Job: hold one end of a wheel arm's pivot under the base plate of an indoor robot. Each of the two arms hangs between a facing pair, and one design must serve all four places: 1,200 a year.

Put the datum on the pivot axis, at the face that touches the pivot's steel sleeve. x runs along the robot, y away from the arm, z up. An M8 bolt passes through at the datum and clamps the sleeve. The base plate's underside is at z 21, with M6 threads at x ±16, y 24, reached from below. At the outboard places a tyre's side runs at y 5.2, starting 24 mm from the axis.

Worst loads at the pivot: 730 N up, 440 N down, 240 N fore and aft. Floor dirt and damp mopping are to be expected.

Bolt face and screw face stand at right angles, so an angle with one bend does the job: S235, laser-cut, 50 mm wide, powder-coated against damp.

The tyre limits the thickness. It runs 5.2 mm from the sleeve's face and the web's edge just reaches it, so a 4 mm web leaves at least 1.2 mm.

The downward load decides whether 4 mm is enough. It pulls the web away from the plate, with 22 mm between the web's middle and the screws: 440 × 22 = 9.7 N m. Through the two 7 mm holes 36 mm of width remain, or 96 mm³, and the stress is about 100 MPa. The upward load presses the bracket against the plate.

The bolt hole is 8.2 mm. Below it the web runs on to 14 mm from the axis, with rounded corners. The flange extends 10 mm past the screws. Everything is symmetrical in x, so the same piece turns round to serve both sides of an arm.

CAD program (CadQuery, mm):

```python
"""Pivot bracket."""

import cadquery as cq

BASE_Z = 118
WHEEL_D = 140
AXLE_Z = WHEEL_D / 2
PIVOT_Z = 27
SLEEVE_BORE = 8.2
BRACKET_T, BRACKET_W, BRACKET_SCREWS = 4, 50, [(-16, 24), (16, 24)]
BRACKET_H = BASE_Z - AXLE_Z - PIVOT_Z


def folded(plane, length, height, bottom, t):
    """The section of a bent sheet; the inside radius is one thickness."""
    return (
        cq.Workplane(plane)
        .moveTo(0, bottom)
        .lineTo(0, height - 2 * t)
        .tangentArcPoint((2 * t, height), relative=False)
        .lineTo(length, height)
        .lineTo(length, height - t)
        .lineTo(2 * t, height - t)
        .tangentArcPoint((t, height - 2 * t), relative=False)
        .lineTo(t, bottom)
        .close()
    )


section = folded("YZ", BRACKET_SCREWS[0][1] + 10, BRACKET_H, -14, BRACKET_T)
bracket = (
    section.extrude(BRACKET_W / 2, both=True)
    .edges("|Y")
    .edges("<Z")
    .fillet(14)
    .copyWorkplane(cq.Workplane("XZ"))
    .pushPoints([(0, 0)])
    .hole(SLEEVE_BORE)
    .copyWorkplane(cq.Workplane("XY", origin=(0, 0, BRACKET_H)))
    .pushPoints(BRACKET_SCREWS)
    .hole(2 * 3.5)
)

result = bracket
```
